- Carries two magnets beside a 50 mL tube and returns their flux behind it, so that at most 2 mT remains 25 mm outside the sides and back.
- Datum: tube axis at the housing's floor, z up, y rearward.
- Magnets: 80 x 12 x 4 mm, glued on by their backs at x ±20 mm, centred on y 0, z 16.5 to 96.5 mm. About 0.12 T midway between them.
- Liner round the tube: 15.7 mm outer radius; its front flanges reach back to y -9.2 mm.
- Housing: inside x ±23.2 mm, rear wall at y 19.2 mm, widening upward. Two 6 mm posts at (±16.7, 12.7) mm stand 5 mm high and centre this part from within.
- Lid: underside at z 99 mm; a spigot leaves x ±22.8 and y up to 18.8 mm free.
- Damp from wiping, 4 to 40 °C.
- Yearly need: 2,000, without a press die.

Flux needs an unbroken steel path from one magnet's back to the other's, and the front must stay open for the tube. That makes a U, bent from one piece of low-carbon DC01 sheet.

The thickness is checked against saturation. With 0.12 T midway between the magnets, over the U's 24.5 mm inside depth, a 2.5 mm back carries about 1.2 T, below the 2 T or so where steel saturates. The legs carry more near the magnets' rear edges and may saturate there, so the 2 mT limit has to be tested.

The U is 45 mm wide and 27 mm deep. Its legs run 2.5 mm past the magnets' front edges, and its 97 mm height ends 0.5 mm above their tops, so each magnet's whole back lies on steel. The inner faces at x ±20 and y 16 mm clear the posts by 0.3 mm, and the 2.5 mm inner bend radius clears them too.

It is laser-cut, bent on a brake, tumbled and zinc plated against damp.

The part in FreeCAD (millimetres):

```python
"""Yoke. Returns the flux behind the tube. Its origin is on the tube's axis at the housing's floor."""

import FreeCAD as App
import Part
from FreeCAD import Vector

BORE_D = 30.4  # tube 50 hole
LINER_T = 0.5
MAGNET_T = 4
STEEL_T, STEEL_PLAY, YOKE_L, YOKE_FRONT = 2.5, 0.3, 97, 8.5
POLE_X = BORE_D / 2 + LINER_T + STEEL_PLAY
YOKE_X, YOKE_Y = POLE_X + MAGNET_T, POLE_X


def rounded_block(x, y, radius):
    """A block from the yoke's front to y, with its two upright back edges rounded."""
    block = Part.makeBox(2 * x, YOKE_FRONT + y, YOKE_L, Vector(-x, -YOKE_FRONT, 0))
    back = [e for e in block.Edges if e.BoundBox.ZLength > YOKE_L / 2 and e.CenterOfMass.y > 0]
    return block.makeFillet(radius, back)


yoke = rounded_block(YOKE_X + STEEL_T, YOKE_Y + STEEL_T, 2 * STEEL_T)
yoke = yoke.cut(rounded_block(YOKE_X, YOKE_Y, STEEL_T))

result = yoke
Part.show(result)
```
